Plastic control knobs need a metal core that grips a potentiometer shaft through years of turning and can be taken off again. The shaft is 5.95 mm across with a flat 1.5 mm from its axis; above the panel, the core has the room between the potentiometer's bush at 3.5 mm and the shaft's end at 11 mm. An M3 × 4 set screw, 7.5 mm above the panel, presses on the flat. The core is moulded into knobs whose flutes come in to a radius of 5.9 mm, where at least 1.5 mm of plastic must remain. Fingers turn it both ways against end stops, indoors, and 4,800 are used a year.

The screw needs thread, but the plastic leaves little room for metal. A round 6 mm bore in an 8 mm core would give the screw only 1 mm, two turns of M3. So the bore is a D, with its flat 1.55 mm from the axis. That leaves 2.45 mm of metal behind the flat, enough for four full turns.

The D also carries the turning force, with 0.05 mm of play at the flat, so the screw only has to stop the knob pulling off. The 8 mm outside leaves 1.9 mm of plastic at the deepest flute. The length is 7 mm, from 4 to 11 mm above the panel: 0.5 mm clear of the bush and level with the shaft's end. The screw hole crosses at mid-length.

Free-cutting brass C360 suits the work: turned and knurled (the model leaves the knurl out), drilled, then broached to the D. The cross hole is drilled and tapped once the core is in its knob, so the holes in plastic and brass line up.

The model, in FreeCAD:

```python
"""Knob insert, its lower end at z = 0, which is 4 mm above the panel.

INSERT_Z and GRUB_Z count from the knob's underside, 1 mm above the panel.
"""

import math

import FreeCAD as App
import Part
from FreeCAD import Vector

FLAT = 1.5
RECESS_D = 13
INSERT_D, INSERT_BORE, INSERT_L, INSERT_Z = 8, 6, 7, 3  # leaves 1.9 of plastic at the deepest flute
INSERT_FLAT = FLAT + 0.05  # the D bore keys the insert on its shaft
GRUB_D = 3
GRUB_Z = 6.5


def d_bore():
    """Takes a 6 mm D shaft, 4.5 over the flat."""
    r = INSERT_BORE / 2
    x = math.sqrt(r**2 - INSERT_FLAT**2)
    right = Vector(x, -INSERT_FLAT, 0)
    left = Vector(-x, -INSERT_FLAT, 0)
    arc = Part.Arc(right, Vector(0, r, 0), left).toShape()
    flat = Part.LineSegment(left, right).toShape()
    return Part.Face(Part.Wire([arc, flat])).extrude(Vector(0, 0, INSERT_L))


def insert_blank():
    return Part.makeCylinder(INSERT_D / 2, INSERT_L).cut(d_bore())


blank = insert_blank()
d = GRUB_D
z = GRUB_Z - INSERT_Z

grub_hole = Part.makeCylinder(d / 2, RECESS_D, Vector(0, 0, z), Vector(0, -1, 0))

result = blank.cut(grub_hole)
Part.show(result)
```
